Each drive wheel of a 3 kg floor robot needs a tread that grips wood, tile and short carpet, climbs a 10 degree slope and pulls the robot over 20 mm door sills. It goes on a rim 59 mm in diameter and 19 mm wide, which has six keys across it, 3 mm wide and 0.8 mm high, and a bead round its middle, 2 mm wide and 0.6 mm high. The wheel carries up to 14 N and passes 0.35 N m at its peak. The axle is 33.5 mm above the floor, and the wheel arch has a radius of about 35.5 mm. Grit, hair and damp are normal. 120,000 a year.

Grip comes first, so I press the tyre in natural rubber. It is moulded 67 mm in diameter and 19 mm wide. Stretched over the rim, it grows by nearly 0.4 mm in radius, which leaves about 1.6 mm under the arch for the tread to pass with some grit on it.

The bore is 0.4 mm smaller in radius than the rim. Stretching it by 0.4 / 29.1 = 1.4 % holds it on without adhesive. Six slots take the keys: at the peak they share 0.35 N m / 30 mm = 12 N, about 2 N each, so the tyre does not creep round. A groove takes the bead and keeps the tyre from walking off sideways.

The tread has two rows of 18 lugs, 2 mm high, for the edge of a sill. The rows are staggered by half a pitch, so one row bears where the other has a gap. Fine cuts across and round each lug leave small studs. The mould parts between the rows.

CAD program (FreeCAD, mm):

```python
"""Tyre."""

import math
import FreeCAD as App
import Part
from FreeCAD import Vector

SIDES = (1, -1)
TYRE_R = 33.5
TYRE_W = 19
RIM_R = 29.5
LUGS = 18


def polar(r, angle):
    return r * math.cos(math.radians(angle)), r * math.sin(math.radians(angle))


SIPES, STUD_ROWS = (-3, 0, 3), 5
SPOKES, TYRE_KEY, TYRE_STRETCH = 6, (3, 0.8), 0.4  # SPOKES counts the rim's keys, and TYRE_KEY is their width and height
RIM_BEAD_W = 2
RIM_BEAD_R = RIM_R + 0.6

half, carcass, sipe = TYRE_W / 2, TYRE_R - 2, 0.6
lug = [polar(carcass - 0.5, -6.6), polar(TYRE_R, -6)]
for a in SIPES:
    lug += [polar(TYRE_R, a - 0.6), polar(TYRE_R - sipe, a), polar(TYRE_R, a + 0.6)]
lug += [polar(TYRE_R, 6), polar(carcass - 0.5, 6.6)]

origin, axis = Vector(0, 0, 0), Vector(0, 0, 1)

# the carcass is turned so that its seam lies under the lugs
tyre = Part.makeCylinder(carcass, TYRE_W, Vector(0, 0, -half)).rotated(origin, axis, 90 / LUGS)
bore = Part.makeCylinder(RIM_R - TYRE_STRETCH, TYRE_W, Vector(0, 0, -half))
key = Part.makeBox(4 * TYRE_KEY[1], TYRE_KEY[0], TYRE_W,
                   Vector(RIM_R - 3 * TYRE_KEY[1], -TYRE_KEY[0] / 2, -half))
keys = [key.rotated(origin, axis, i * 360 / SPOKES) for i in range(SPOKES)]
bead = Part.makeCylinder(RIM_BEAD_R - TYRE_STRETCH, RIM_BEAD_W, Vector(0, 0, -RIM_BEAD_W / 2))
for tool in [bore, bead] + keys:
    tyre = tyre.cut(tool)

profile = Part.Face(Part.makePolygon([Vector(x, y, 0) for x, y in lug + lug[:1]]))
lugs = []
for way, turn in ((1, 0), (-1, 180 / LUGS)):
    block = profile.extrude(Vector(0, 0, way * half))
    lugs += [block.rotated(origin, axis, turn + i * 360 / LUGS) for i in range(LUGS)]
tyre = tyre.multiFuse(lugs).removeSplitter()

# rings cross the sipes, and leave each block a field of studs
rings = []
for s in SIDES:
    for k in range(1, STUD_ROWS):
        z = s * half * k / STUD_ROWS
        points = [Vector(TYRE_R + x, 0, z + y) for x, y in ((0.1, -0.45), (0.1, 0.45), (0.2 - sipe, 0))]
        ring = Part.Face(Part.makePolygon(points + points[:1]))
        rings.append(ring.revolve(origin, axis, 360))
tyre = tyre.cut(rings).removeSplitter()

result = tyre
Part.show(result)
```
